This is the upper half of the left leg of a solar walking toy weighing 135 g. Take the crank pin's axis at the knee as datum, with x to the back and y up. The shin lies on the inner side. Two hexagon pins, 4.08 mm over corners and 4.5 mm long, join it rigidly to the thigh at (0, 7) and (-7, 0), and their collars keep the two 0.5 mm apart.

At (0, 46) a guide link's split pin must turn through about 39° at each turn of the crank. Its journal is 3.8 mm. Measured from the shin's face, its 4.5 mm barbs have their backs at 4.4 mm and their tips at 5.5 mm. It pushes fore and aft with up to 1.5 N. The arm swings past 6 mm from the shin's face. Children build and rebuild it, and like spare 4 mm holes. 100,000 a year are needed.

With 1.5 N at the top, stiffness and cheap moulding matter more than strength, so this is a hollow ABS beam. It is 5 mm thick, which ends it 0.5 mm short of the arm's path. The mould parts at mid-thickness, with 1° of draft each way. The inner side is cored to leave a 1.5 mm skin and rim, with a boss round every hole.

The two shin holes are plain 4 mm, so the hexagons bite with their corners. The top hole is also 4 mm, which gives the journal 0.2 mm of play, and a 5 mm recess 1.2 mm deep takes the barbs, so that they end level with the outer face.

Two more holes at the knee complete a 7 mm square, and two along the beam serve other builds. Small notches beside three of the knee holes show the builder which end is which. The beam is wider between knee and top.

The part in FreeCAD (millimetres):

```python
"""Thigh left."""

import math
import FreeCAD as App
import Part
from FreeCAD import Vector

pitch, hole_d, thick = 7, 4, 5
half = pitch / 2                    # half a beam's width, and the radius of its ends
wall, edge, lead, taper = 1.5, 0.4, 0.3, 1
sink_d, sink_h = 5, 1.2             # the recess that hides a barb
slope = math.tan(math.radians(taper))


def polar(length, angle, start=(0, 0)):
    return start[0] + length * math.cos(math.radians(angle)), start[1] + length * math.sin(math.radians(angle))


def heading(a, b):
    return math.degrees(math.atan2(b[1] - a[1], b[0] - a[0]))


thigh_length = 46
knee_pins, thigh_holes = [(0, pitch), (-pitch, 0)], [(0, 39), (0, 21), (-pitch, pitch), (0, 0)]
key_angles = {(0, 0): 90, knee_pins[0]: 150, knee_pins[1]: 30}


def contour(corners, z=0, inset=0):
    """A wire at level z, anticlockwise, through corners (x, y, 0) and round centres (x, y, r), drawn in by inset. A negative r is hollow."""
    out = []
    for a, b in zip(corners, corners[1:] + corners[:1]):
        out.append(heading(a, b) - math.degrees(math.acos((a[2] - b[2]) / math.dist(a[:2], b[:2]))))
    joints = []
    for k, (x, y, r) in enumerate(corners):
        sweep = (out[k] - out[k - 1]) % 360 - 360 * (r < 0)
        if r:
            points = [polar(r - inset, out[k - 1] + sweep * t, (x, y)) for t in (0, 0.5, 1)]
        else:
            points = [polar(-inset / math.cos(math.radians(sweep / 2)), out[k - 1] + sweep / 2, (x, y))]
        joints.append([Vector(px, py, z) for px, py in points])
    edges = []
    for joint, following in zip(joints, joints[1:] + joints[:1]):
        if len(joint) == 3:
            edges.append(Part.Arc(*joint).toShape())
        edges.append(Part.LineSegment(joint[-1], following[0]).toShape())
    return Part.Wire(edges)


def disc(at, diameter):
    """A round face whose seam points to -x, clear of the hollows."""
    face = Part.Face(Part.Wire(Part.makeCircle(diameter / 2)))
    face.Placement = App.Placement(Vector(*at, 0), App.Rotation(Vector(0, 0, 1), 180))
    return face


def plate(corners):
    """A plate with draft both ways from its middle, and a bevel round the face that shows."""
    middle = thick / 2
    return Part.makeLoft([
        contour(corners, 0, middle * slope),
        contour(corners, middle),
        contour(corners, thick - edge, (middle - edge) * slope),
        contour(corners, thick, middle * slope + edge),
    ], True, True)


def coring(corners, holes, rim=wall, corner=0.55):
    """What a plate loses on its hollow side: all but a rim and a boss round each hole."""
    depth = thick - wall
    room = Part.Face(contour(corners)).makeOffset2D(-rim - corner)
    room = room.cut([disc(at, hole_d + 2 * (wall + corner) - 0.2) for at in holes])
    pockets = []
    for face in room.Faces:
        mouth = face.makeOffset2D(corner).Faces[0].OuterWire
        roof = face.makeOffset2D(corner - depth * slope).Faces[0].OuterWire
        pockets.append(Part.makeLoft([mouth, roof.translated(Vector(0, 0, depth))], True, True))
    return pockets


def turn(profile, at, angle=0):
    """A profile of (radius, height), revolved about the vertical through a place."""
    points = [Vector(r, 0, z) for r, z in profile]
    solid = Part.Face(Part.makePolygon(points + points[:1])).revolve(Vector(0, 0, 0), Vector(0, 0, 1), 360)
    solid.Placement = App.Placement(Vector(*at, 0), App.Rotation(Vector(0, 0, 1), angle))
    return solid


def bore(at, angle=0):
    """A through hole with a lead-in at both mouths. Its seam lies at the angle."""
    r = hole_d / 2
    return turn([(0, 0), (r + lead, 0), (r, lead), (r, thick - lead), (r + lead, thick), (0, thick)], at, angle)


def pivot_hole(at):
    """A running hole whose far end is recessed for the barb."""
    seat, r = thick - sink_h, hole_d / 2
    return turn([(0, 0), (r + lead, 0), (r, lead), (r, seat), (sink_d / 2, seat), (sink_d / 2 + 0.05, thick), (0, thick)], at)


def key_notch(at, angle):
    """The mark beside a hole that tells the builder which end is which."""
    notch = Part.makeBox(1.5, 1, 0.6, Vector(1.5, -0.5, thick - 0.6))
    notch.Placement = App.Placement(Vector(*at, 0), App.Rotation(Vector(0, 0, 1), angle)) * notch.Placement
    return notch


def make_thigh_left():
    shape = [(-pitch, 0, half), (0, 0, half), (4.8, 8, 2), (4.6, 31, 2), (half + 2, 38.5, -2), (0, thigh_length, half), (-half, 16.8, 0), (-pitch, pitch + 0.5, half)]
    holes, pivot = knee_pins + thigh_holes, (0, thigh_length)
    tools = coring(shape, [*holes, pivot])
    tools += [bore(at, key_angles.get(at, 0)) for at in holes]
    tools.append(pivot_hole(pivot))
    tools += [key_notch(at, angle) for at, angle in key_angles.items()]
    return plate(shape).cut(tools)


result = make_thigh_left()
Part.show(result)
```
